A worn arm support has a stop button on the front of its padded body band, where a free hand finds it at once. Design the housing that carries this button on the soft band, 30 a year. The button snaps into a 16 mm hole in a 1.5 mm panel, reaches 13 mm behind the panel's outer face, and has a 22 mm head. Two 1.3 mm leads arrive from above, along the band, and need space to turn behind the button. The housing is stitched to the cloth, so it must take a firm push from a thumb and the odd knock without hard corners against the chest.

The button's depth sets the height. At 19 mm over all, 6 mm remains behind the button's body for the leads to turn. They enter through a 4.4 mm hole in the upper side, centred 5.3 mm above the cloth, so they come straight off the band.

The housing is a hollow, slightly tapered dome, 26 mm across at the foot and 23 at the top. Its top is 1.5 mm thick, as the button's snaps need, with a 16.1 mm hole. The back is open, so the leads can be connected before sewing.

A square flange, 30 × 30 mm and 1.5 mm thick, spreads the thumb's push on the foam and takes the stitches, which have most room at its corners. Those corners have an 8 mm radius, to be kind to the chest.

PA12 powder printing makes the undercut lead hole and thin flange without a mould. The flange has no stitch holes, so sewing straight through it is to be tried.

CAD program (CadQuery, mm):

```python
"""Stop pod."""

import cadquery as cq

SHELL = 1.5
POD_LEAD_D = 4.4
STOP_POD = (30, 30, 19)
STOP_LEAD_Z = 5.3


def turned(profile):
    """A body of revolution about z, from (radius, z) corners."""
    return cq.Workplane("XZ").polyline(profile).close().revolve(360, (0, 0), (0, 1))


def make_stop_pod():
    length, height, depth = STOP_POD
    flange = cq.Workplane("XY").rect(length, height).extrude(SHELL).edges("|Z").fillet(8)  # the flange is sewn on
    dome = turned([(0, 0), (13, 0), (11.5, depth), (0, depth)]).faces(">Z").edges().fillet(1.5)
    cavity = turned([(0, 0), (11.3, 0), (10, depth - SHELL), (0, depth - SHELL)])
    lead = cq.Workplane("XZ", origin=(0, 0, STOP_LEAD_Z)).circle(POD_LEAD_D / 2).extrude(-height / 2)
    return (
        flange.union(dome)
        .cut(cavity)
        .faces(">Z")
        .workplane(origin=(0, 0, 0))
        .hole(16.1)
        .cut(lead)
    )


result = make_stop_pod()
```
